A toy dinosaur's left frill folds on an upright hinge. This piece is the frill's frame. Datum: on the hinge axis, at the height where the launcher's upper and lower halves close round it; x outward along the frill, y up, z forward, in mm.

- Two launcher cheeks, 7.4 apart, reach y ±6 and have a 3.9 radius about the axis. Each has a 4.25 hole.
- A soft friction ring, bore 3.7, sits above the upper cheek from y 6 to 9, in a cup of the same radius.
- Swing 45°. Behind the hinge the launcher has two flats, 4.24 from the axis and 45° apart, reaching 8 to either side; stop on them at both ends.
- Three armour plates land at z 1 with 3 mm pegs, 3 long, at (21.5, 19.5), (31, 23.5), (11, 6), (24.5, 6), (13, -9.5) and (20, -17.5).
- The 260 g toy may be lifted by the frill, 62 out.
- 60,000 a year.

Frame, hinge tongue and pins are a single ABS moulding, since the launcher closes round them anyway. The mould parts through the pins' axis, so they draw without a slide.

The tongue is 7 mm high, which leaves 0.2 mm to each cheek. Its flat back lies 4.2 mm behind the axis. The outer part of that flat meets one stop and the inner part the other, so no separate stop lugs are needed. The lower pin ends with its cheek; the upper one runs on to 9.3 mm to carry the friction ring.

A lift at the frill's edge gives 2.6 x 62 = 160 N mm. Over about 9.7 mm between the cheeks' middles that is 17 N on each pin, or some 4 MPa at the root of a 4 mm pin.

The frame plate is 3 mm thick, the length of the armour pegs, with six ribbed holes right through. It starts 4.2 mm from the axis to clear the cheeks.

The part in build123d (millimetres):

```python
"""Frill support left. x and z are the brief's; y starts 85.5 lower, so the brief's datum lies at y = BARREL_Z."""

from functools import cache
from math import atan2, cos, radians, sin, tan
from build123d import *

DRAFT = 1.0
PEG, PEG_LONG, CRUSH = 3.0, 3.0, 0.2  # push-fit pegs, and how much they crush the ribs of their holes, across
PIN = 4.0
BUSH_LONG = 3.0
SUB = Mode.SUBTRACT


def polar(centre, radius, angle):
    return centre[0] + radius * cos(radians(angle)), centre[1] + radius * sin(radians(angle))


def rect(x0, y0, x1, y1, r=0):
    return [(x0, y0, r), (x1, y0, r), (x1, y1, r), (x0, y1, r)]


def contour(points, z, by=0.0):
    """An outline of corners (x, y) or (x, y, radius) at height z, moved inward by one size or one for each side. A side that closes up drops out."""
    n, spots = len(points), [Vector(p[0], p[1], z) for p in points]
    by = by if isinstance(by, list) else [by] * n
    ways = [(spots[(i + 1) % n] - spots[i]).normalized() for i in range(n)]
    hand = 1 if sum(spots[i - 1].cross(spots[i]).Z for i in range(n)) > 0 else -1
    starts = [p + Vector(-w.Y, w.X) * hand * b for p, w, b in zip(spots, ways, by)]
    sides = list(range(n))
    while True:
        meet = {j: starts[i] + ways[i] * ((starts[j] - starts[i]).cross(ways[j]).Z / ways[i].cross(ways[j]).Z) for i, j in zip(sides[-1:] + sides, sides)}
        left, shortest = min(((meet[j] - meet[i]).dot(ways[i]), i) for i, j in zip(sides, sides[1:] + sides[:1]))
        if left > 0.05:
            break
        sides.remove(shortest)
    corners = []
    for i, p in enumerate(points):
        at, a, b = meet[next((j for j in sides if j >= i), sides[0])], ways[i - 1], ways[i]
        if len(p) < 3 or not p[2]:
            corners.append([at])
            continue
        turn = atan2(a.cross(b).Z, a.dot(b))
        r = max(p[2] - min(by[i - 1], by[i]) * (1 if turn * hand > 0 else -1), 0.2)
        reach = r * tan(abs(turn) / 2)
        corners.append([at - a * reach, at + (b - a).normalized() * (r / cos(turn / 2) - r), at + b * reach])
    return corners


def ruled(*contours):
    """The ruled loft through contours with like corners; straight sides give plane faces."""
    contours = [[c if isinstance(c, list) else [Vector(c)] for c in ring] for ring in contours]
    faces = []
    for ring in contours[0], contours[-1]:
        edges = [Edge.make_three_point_arc(*c) for c in ring if len(c) > 1]
        edges += [Edge.make_line(a[-1], b[0]) for a, b in zip(ring, ring[1:] + ring[:1]) if (a[-1] - b[0]).length > 1e-6]
        faces.append(Face(Wire.combine(edges)[0]))
    for low, high in zip(contours, contours[1:]):
        for i in range(len(low)):
            if len(low[i]) > 1:
                faces.append(Face.make_surface_from_curves(Edge.make_three_point_arc(*low[i]), Edge.make_three_point_arc(*high[i])))
            quad = [low[i - 1][-1], low[i][0], high[i][0], high[i - 1][-1]]
            quad = [p for k, p in enumerate(quad) if (p - quad[k - 1]).length > 1e-6]
            twisted = len(quad) == 4 and abs((quad[1] - quad[0]).cross(quad[2] - quad[0]).normalized().dot(quad[3] - quad[0])) > 1e-7
            faces += [Face(Wire.make_polygon(f)) for f in ([quad[:3], [*quad[2:], quad[0]]] if twisted else [quad]) if len(f) > 2]
    return Solid(Shell(faces)).fix()


def drafted(points, z0, z1, edge=0, rise=None, by=0.0, draft=DRAFT):
    """An outline drawn from z0 to z1 with draft, its top edge bevelled by edge (one size, or one for each side) over the height rise."""
    way, lean = 1 if z1 > z0 else -1, tan(radians(draft))
    rise = edge if rise is None else rise
    rings = [contour(points, z0, by)]
    if rise < abs(z1 - z0) - 1e-6:
        rings.append(contour(points, z1 - way * rise, by + lean * (abs(z1 - z0) - rise)))
    if rise:
        rings.append(contour(points, z1, [by + lean * abs(z1 - z0) + e for e in (edge if isinstance(edge, list) else [edge] * len(points))]))
    return ruled(*rings)


def pad(points, z0, z1, edge=0, rise=None, mode=Mode.ADD, draft=DRAFT):
    add(drafted(points, z0, z1, edge, rise, draft=draft), mode=mode)


def taper(at, d, z0, z1, draft=0.0):
    """A round of diameter d at z0 that narrows toward z1."""
    base = Plane((at[0], at[1], z0), z_dir=(0, 0, z1 - z0))
    return Solid.make_cone(d / 2, d / 2 - abs(z1 - z0) * tan(radians(draft)), abs(z1 - z0), base) if draft else Solid.make_cylinder(d / 2, abs(z1 - z0), base)


def rod(a, b, d):
    return Solid.make_cylinder(d / 2, (Vector(b) - Vector(a)).length, Plane(a, z_dir=Vector(b) - Vector(a)))


def peg(foot, way, length=PEG_LONG, d=PEG, draft=0.0):
    """A peg with its lead-in."""
    body = taper((0, 0), d, 0, length, draft)
    return Plane(foot, z_dir=way).location * body.chamfer(0.3, None, body.edges().group_by(Axis.Z)[-1])


def grip(mouth, way, length=PEG_LONG, d=PEG):
    """The hole for a peg of diameter d: its flats just clear the peg, and three sharp ribs hold it."""
    corners = [polar((0, 0), 0.53 * d if angle else (d - CRUSH) / 2, angle + 120 * k) for k in range(3) for angle in (0, 7, 42, 78, 113)]
    return Plane(mouth, z_dir=way).location * drafted(corners, 0, length, draft=0)


def grips(places, z0, z1, d=PEG):
    add([grip((x, y, z0), (0, 0, z1 - z0), abs(z1 - z0), d) for x, y in places], mode=SUB)


BARREL_Z = 85.5
BRACKET, KNUCKLE = 6.0, 3.8  # each frill's tongue rocks between two cheeks
TONGUE_HALF, TONGUE_BACK, TONGUE_ARM, TONGUE_HUB = 3.5, 4.2, 7, 5.6
PLATE_BACK = 1.0
UPPER_PEGS, MIDDLE_PEGS, LOWER_PEGS = [(21.5, 105), (31, 109)], [(11, 91.5), (24.5, 91.5)], [(13, 76), (20, 68)]
SUPPORT_OUTLINE = [(KNUCKLE + 0.4, 79.5), (19.5, 63.5), (23.3, 66), (23.3, 79), (30.5, 100), (35, 108), (32.5, 112.6), (18, 108), (18, 100), (12, 96.5), (KNUCKLE + 0.4, 95)]
SUPPORT_BACK, TONGUE_FRONT = PLATE_BACK - PEG_LONG, [(-2.6, 0), (-TONGUE_ARM - 0.05, -2.2)]


@cache
def make_frill_support_left():
    low, high = BARREL_Z - TONGUE_HALF, BARREL_Z + TONGUE_HALF
    tongue = [(-TONGUE_ARM, -TONGUE_BACK), (TONGUE_ARM + 1, -TONGUE_BACK), (22, SUPPORT_BACK + 0.1), (22, PLATE_BACK), (0, PLATE_BACK), *TONGUE_FRONT]
    reach = rect(-TONGUE_ARM - 1, low, 23, high)
    with BuildPart() as support:
        add([ruled(*[[(x, y, z) for x, z in tongue] for y in (low - 1, high + 1)]), rod((0, low - 1, 0), (0, high + 1, 0), TONGUE_HUB)])
        add(drafted(reach, 0, 3) + drafted(reach, 0, -5), mode=Mode.INTERSECT)
        for face in PLATE_BACK, SUPPORT_BACK:
            pad(SUPPORT_OUTLINE, 0, face)
        add([peg((0, BARREL_Z, 0), (0, -1, 0), BRACKET, PIN), peg((0, BARREL_Z, 0), (0, 1, 0), BRACKET + BUSH_LONG + 0.3, PIN)])
        grips(UPPER_PEGS + MIDDLE_PEGS + LOWER_PEGS, PLATE_BACK, SUPPORT_BACK)
    return support.part


result = make_frill_support_left()
```
